A welding boom ends in an open steel box, and this part closes it and holds the adjusting slide of the welding head, 60 times a year. Taking the slide's centre as datum, the box is 200 mm high about that centre and runs from 37 mm on one side to 76 mm on the other, while the slide's base, 256 mm wide and 114 mm high, is held by four M8 countersunk screws 18.5 mm to either side and 40 mm above and below; they reach 12.3 mm past its back face. The tip equipment weighs 1,020 N, centred about 400 mm ahead of the boom.

The head tries to peel the slide off at the top. The moment is 1,020 × 0.4 = 408 N m, and over the 80 mm between screw rows it puts about 2.6 kN on each upper screw. An M8 holds that easily if its thread is deep enough, so the plate is 15.88 mm thick: the screws get 1.5 diameters of thread and stop 3.6 mm short of the back.

The plate is cut from S235 and welded round the end of the box. Its height of 216 mm leaves an 8 mm ledge for the weld above and below. Its width of 160 mm is centred on the slide, not the boom, so the ledge is about 4 mm on one side and 43 mm on the other. Corners are rounded to 8 mm. The four threads are made in a jig, since the slide has no other location.

CAD program (OpenSCAD, mm):

```openscad
// Tip plate.

$fn = 96;

SIDES = [-1, 1];

BOOM_H = 200;
TIP_PLATE_W = 160;
TIP_PLATE_T = 15.88;
SLIDE_BOLTS = [40, 18.5];

eps = 0.01;

module corners(x, y) {
    for (i = SIDES, j = SIDES)
        translate([i * x, j * y, 0])
            children();
}

difference() {
    linear_extrude(TIP_PLATE_T)
        offset(r = 8) offset(delta = -8)
            square([TIP_PLATE_W, BOOM_H + 16], center = true);

    corners(SLIDE_BOLTS[1], SLIDE_BOLTS[0])
        translate([0, 0, -eps])
            cylinder(d = 8, h = TIP_PLATE_T + 2 * eps);
}
```
